- Frames the camera on top of a household robot: it carries the dark face plate over the lens and fills the space between that plate and the white top.
- All outlines are squares with slightly bowed sides and round corners, given across flats / across corners. Heights are from the floor of the bed.
- Bed in the grey shell: 50.0 / 53.6 mm, 2.2 mm deep.
- Face plate to be carried: 44.0 / 47.6 mm, 1.5 mm thick, top at 3.6 mm. A collar and the camera's barrel, together 16 mm across, hang below its middle.
- Opening in the white top: 50.8 / 54.4 mm. Its edge runs from 2.4 to 3.5 mm high. The rear half belongs to a lid that lifts, so it must not touch.
- Nothing may rise above 4.6 mm, the robot's highest surface.
- Visible all day; wiped with a damp cloth. 200,000 a year.

The face plate must end up at 3.6 mm, so its seat lies 2.1 mm above the bed. That makes the part a stepped ring, moulded in ABS and bonded into the bed.

The outside is 49.6 mm across flats. It has 0.2 mm of room all round in the bed, which centres it, and 0.6 mm to the white top, so the lid lifts past it. The recess is 44.2 mm across, 0.1 mm clear of the plate on each side. The hole through the middle is 40 mm, which leaves a 2.1 mm ledge to glue the plate on and ample room for barrel and collar.

The rim ends at 3.9 mm. It stands 0.3 mm above the plate and hides its edge, yet stays 0.7 mm below the robot's top. A 0.6 mm chamfer takes the sharpness off the outer edge. With every step facing up, the mould needs no slides.

The part in CadQuery (millimetres):

```python
"""Camera bezel. z is measured from the ground under the robot; the floor of the bed lies at STEP, z = 52.4."""

import math
import cadquery as cq


def polar(centre, reach, angle):
    return (centre[0] + reach * math.cos(math.radians(angle)), centre[1] + reach * math.sin(math.radians(angle)))


def bearing(a, b):
    return math.degrees(math.atan2(b[1] - a[1], b[0] - a[0]))


ORIGIN = (0, 0)
DRAFT = 1.0
SKIN = 2.2
HEIGHT = 57
DECK = 54.6
STEP = DECK - SKIN
CAMERA_FORM = (25.4, 27.2, 18)
CAMERA_FACE = 3.4


def squircle(form, centre, z, more=0):
    """A square of four flat arcs and four round corners."""
    half, reach, r = (size + more for size in form)
    c = (reach - r) / math.sqrt(2)
    short = half - c - r
    flat_r = r + (c * c + short * short) / (2 * short)
    joint = polar((0, half - flat_r), flat_r, bearing((0, half - flat_r), (c, c)))

    def at(p, turn):
        return polar(centre, math.hypot(*p), bearing(ORIGIN, p) + turn)

    outline = cq.Workplane("XY", origin=(0, 0, z)).moveTo(*at(joint[::-1], 0))
    for turn in range(0, 360, 90):
        outline = (
            outline
            .threePointArc(at(polar(ORIGIN, reach, 45), turn), at(joint, turn))
            .threePointArc(at((0, half), turn), at((-joint[0], joint[1]), turn))
        )
    return outline.close()


FACE_Z = (54.5, 56)

bezel = (
    squircle(CAMERA_FORM, ORIGIN, STEP, -0.6)
    .extrude(FACE_Z[1] + 0.3 - STEP, taper=DRAFT)
    .faces(">Z")
    .edges()
    .chamfer(0.6)
    .cut(squircle(CAMERA_FORM, ORIGIN, FACE_Z[0], -CAMERA_FACE + 0.1).extrude(HEIGHT - FACE_Z[0]))
    .cut(squircle(CAMERA_FORM, ORIGIN, STEP, -CAMERA_FACE - 2).extrude(HEIGHT - STEP))
)

result = bezel
```
